In a mains-fed servo motor, something must keep each coil side from touching the steel of its slot.
- Slot: 40 mm long, straight flanks, 3.7 mm wide at 20.6 mm from the motor's axis and 6.0 mm at 27 mm. Corner radii: 0.8 mm at the bottom, 0.25 mm at the top. Wire enters through a narrow mouth at the top.
- Coil side: 74 turns of 0.375 mm enamelled wire, wound in place.
- A separate wedge closes the mouth afterwards and tucks in between coil and liner.
- The end turns begin 3 mm beyond each end of the slot.
- Test voltage 1960 V to the steel.
- 120 °C in normal running, 140 °C briefly before cut-out; impregnated with resin.
- 27,000 a year.

Slot area is worth more than insulation thickness, so the liner is one piece of 0.2 mm PET film, cut on a steel-rule die and creased hot into a U. The creases follow the slot's 0.8 mm bottom corners, so the film lies flat on the steel and takes no more room than its thickness.

The risk at 1960 V is less a puncture than a spark creeping round an edge. The liner is therefore 45.6 mm long and stands 2.8 mm out at each end, just short of the end turns. Its legs run up to 20.85 mm radius, where the top corner's curve begins. That covers the whole flank, leaves the mouth open for winding, and gives the wedge a long leg to lap.

Resin fixes it in place. PET film is usually rated for 130 °C: enough for normal running, but the brief spells at 140 °C need an ageing test.

The model, in FreeCAD:

```python
"""Slot liner. Creased film; its legs run up to the corners under the tooth tips."""

import math
import FreeCAD as App
import Part
from FreeCAD import Vector

SHEET_T = 0.5
SHEETS = 80
STACK_L = SHEETS * SHEET_T
SLOTS = 18
SLOT_ANGLE = 360 / SLOTS
TOOTH_W = 3.5
SLOT_TOP_R = 20.6
SLOT_BOTTOM_R = 27
SLOT_CORNER_R = 0.8
FILM_T = 0.2
FILM_OVERHANG = 2.8
LINER_TOP_R = 20.85


def slot_half_width(r, inset=0):
    """Half the width of a slot between two parallel-sided teeth."""
    half = math.radians(SLOT_ANGLE / 2)
    return r * math.tan(half) - (TOOTH_W / 2 + inset) / math.cos(half)


def slot_shape(top, inset, length):
    """A slot along X from the radius top outward, less an inset at its flanks and bottom."""
    bottom = SLOT_BOTTOM_R - inset
    top_w = slot_half_width(top, inset)
    bottom_w = slot_half_width(bottom, inset)
    z = -length / 2
    profile = Part.makePolygon([
        Vector(top, -top_w, z), Vector(bottom, -bottom_w, z),
        Vector(bottom, bottom_w, z), Vector(top, top_w, z), Vector(top, -top_w, z)])
    slot = Part.Face(profile).extrude(Vector(0, 0, length))
    corners = [e for e in slot.Edges
               if e.BoundBox.ZLength > length / 2 and e.CenterOfMass.x > bottom - 0.01]
    return slot.makeFillet(SLOT_CORNER_R - inset, corners)


LINER_L = STACK_L + 2 * FILM_OVERHANG

liner = slot_shape(LINER_TOP_R, 0, LINER_L)
liner = liner.cut(slot_shape(SLOT_TOP_R, FILM_T, LINER_L))

result = liner
Part.show(result)
```
